The piston and rod of a gripper's cylinder, in one piece if you can. One for each arm, two a year.

Measure back from the crosshead's rear face, which the rod pushes against. The crosshead has an M12 thread 17 mm deep. With the jaw shut, the back of the gland is at 25 mm and the cylinder's floor at 70 mm; the jaw opens as the rod moves 24 mm forward. The bore is 36 mm and the gland takes a 16 mm rod. The rod's seal starts 2 mm inside the gland, in a 24 mm recess that is open to the oil. Only the gland stops the piston as the jaw opens. The piston's O-ring is 32 × 2.5 mm.

Oil at 21 MPa enters behind the piston to open the jaw. To shut it, oil comes up a fixed 6 mm pipe that stands 37 mm out of the floor on the axis, and must get to the rod's side. The pipe slides in a bush 7.95 mm across and 10 mm long, whose 1.5 mm collar stays behind the piston; the pipe's foot stands 2 mm high on the floor. The rod's front end works in seawater.

Shutting oil has to cross the piston, so the rod is hollow. An 8 mm bore, 36 mm deep, takes the bush and swallows the pipe, and a 1.5 mm cross hole just ahead of the piston lets the oil out on the rod's side.

The piston is 35.92 mm across and 14 mm long, with one O-ring groove. Its back lies 65 mm behind the shoulder, which leaves 5 mm to the floor when shut (1.5 mm between the bush's collar and the pipe's foot) and 2 mm to the gland when open.

Driven fully open, the piston runs those last 2 mm onto the gland, and the rod's seal then starts 2 mm ahead of it. A 3 mm cross hole with its front edge 3.5 mm ahead of the piston would go 1.5 mm under the seal and cut its lip. So the hole is 1.5 mm, centred 1 mm ahead of the piston, and stops 0.25 mm short of the seal. Measure it from the piston's front face, not from the shoulder.

The groove is 6.4 mm wide, for the O-ring and a 1.4 mm PTFE back-up ring on each side. At 3.6 mm it would have room for the O-ring alone, which 21 MPa would squeeze into the gap as it slides.

Shutting oil presses on 817 mm² round the rod, less the pipe's 28 mm², so it pulls with 21 MPa × 789 mm² = 16.6 kN. The weakest place is the 9.4 mm relief behind the M12 thread, at about 240 MPa. A sliding rod also needs a hard surface, so I turn it from 420 stainless, harden and temper it, and grind it. The price is that 420 pits in seawater, so it needs rinsing and inspection.

The model, in CadQuery:

```python
"""Jaw piston. The shoulder that seats on the crosshead is on z = 0. Oil from the standpipe leaves by the cross hole, on the rod's side."""

import cadquery as cq

JAW_BORE = 36
PISTON_BACK = -65

d = JAW_BORE - 0.08
edge = 0.8

# The groove takes the O-ring between two back-up rings
piston = (
    cq.Workplane("XZ")
    .polyline([
        (0, PISTON_BACK),
        (d / 2 - edge, PISTON_BACK),
        (d / 2, PISTON_BACK + edge),
        (d / 2, -61.4),
        (d / 2 - 2, -61.4),
        (d / 2 - 2, -55),
        (d / 2, -55),
        (d / 2, -51),
        (15.94 / 2, -51),
        (15.94 / 2, -edge),
        (15.94 / 2 - edge, 0),
        (9.4 / 2, 0),
        (9.4 / 2, 3),
        (12 / 2, 3),
        (12 / 2, 14 - edge),
        (12 / 2 - edge, 14),
        (0, 14),
    ])
    .close()
    .revolve(360, (0, 0), (0, 1))
)

oil_bore = (
    cq.Workplane("XZ", origin=(0, 0, PISTON_BACK))
    .polyline([(0, 0), (8 / 2, 0), (8 / 2, 36), (0, 36 + 0.3 * 8)])
    .close()
    .revolve(360, (0, 0), (0, 1))
)
cross_hole = cq.Workplane("YZ", origin=(8, 0, -50)).circle(1.5 / 2).extrude(-16)  # short of the rod's seal when the piston is on the gland

result = piston.cut(oil_bore).cut(cross_hole)
```
